This pin joins a balancer's pull rod to the fork on a robot's lower arm. All depths are measured inwards from the fork's outer face.

1. Outer cheek: 0 to 25 mm, bore 50 mm. The face round it is machined flat, 100 mm across, with four M6 threads 13 mm deep on a 72 mm circle.
2. Inner cheek: bore 40 mm, from 79 to 104 mm.
3. Between them, the rod's eye holds a spherical plain bearing. Its inner ring has a 40 mm bore and lies from 38 to 66 mm.
4. The rod pulls square to the pin with up to 27.8 kN, and the arm swings through 135° under that load.
5. The pin goes in and comes out from the outer side with hand tools. It may neither turn nor wander.
6. Foundry dust; 3,000 a year.

With supports at the middle of the pin's hold in each cheek, 78 mm apart, and the pull halfway, the bending moment is 27,800 × 39.5 × 38.5 / 78 = 542,000 N mm. On the 40 mm journal that makes 86 MPa, so the bearing's bore sets the size and strength is not the limit.

The pin is turned from 16MnCr5, case-hardened, and ground on both seats. A hard skin keeps the bearing's ring from scoring it if the ring creeps.

It has two diameters. The 39.98 mm journal passes the 50 mm outer bore freely and meets its first close fit at the bearing's ring, 38 mm in. The 49.96 mm seat fills the outer cheek and runs on to 37 mm deep, where its shoulder stands 1 mm from the bearing's ring.

A 90 mm head, 12 mm thick, lies on the machined face. Four sunk M6 screws on a 72 mm circle stop it from turning or coming out.

The head lies flat on the fork, and with the screws' plain holes alone a tool finds no hold to draw the pin from the outer side. So the head also has two M8 threads right through, opposite each other on the 72 mm circle, midway between screws, and masked from the case-hardening. Grease keeps the dust out of them. Before the pin is loosened, the arm is set upright and a half ring is laid round the rod, between its eye and the balancer, to hold the rod out; otherwise the rod snaps back as the pin leaves it. Two M8 screws, 50 mm long and threaded up to their heads, jack the pin 50 − 12 = 38 mm off the fork's face. That brings the 37 mm long seat out of its bore, and the pin's head can then be gripped to draw the journal from the bearing.

The part in CadQuery (millimetres):

```python
"""Crank pin. z = 0 is the fork's outer face and z points outwards, so depths in the fork are negative."""

import cadquery as cq

SLIP = 0.04
JOURNAL = 40
PIN_D = 50
PIN_HEAD = 90

START = -102
SHOULDER = -37
END = 12
EDGE = 1.5
BOLT_R = 36

journal_r = (JOURNAL - SLIP / 2) / 2
pin_r = (PIN_D - SLIP) / 2
head_r = PIN_HEAD / 2

# Every free edge is chamfered
rod_pin = (
    cq.Workplane("XZ")
    .polyline([
        (0, START),
        (journal_r - EDGE, START),
        (journal_r, START + EDGE),
        (journal_r, SHOULDER),
        (pin_r - EDGE, SHOULDER),
        (pin_r, SHOULDER + EDGE),
        (pin_r, 0),
        (head_r - EDGE, 0),
        (head_r, EDGE),
        (head_r, END - EDGE),
        (head_r - EDGE, END),
        (0, END),
    ])
    .close()
    .revolve(360, (0, 0), (0, 1))
)

# M6 cap screws, with sunk heads
rod_pin = (
    rod_pin.faces(">Z").workplane(origin=(0, 0, END))
    .polarArray(BOLT_R, 45, 360, 4)
    .cboreHole(6.6, 11.5, 7, depth=END)
)

# M8 screws in these push the pin off the fork; masked from the case-hardening
rod_pin = (
    rod_pin.faces(">Z").workplane(origin=(0, 0, END))
    .polarArray(BOLT_R, 0, 360, 2)
    .hole(8, depth=END)
)

result = rod_pin
```
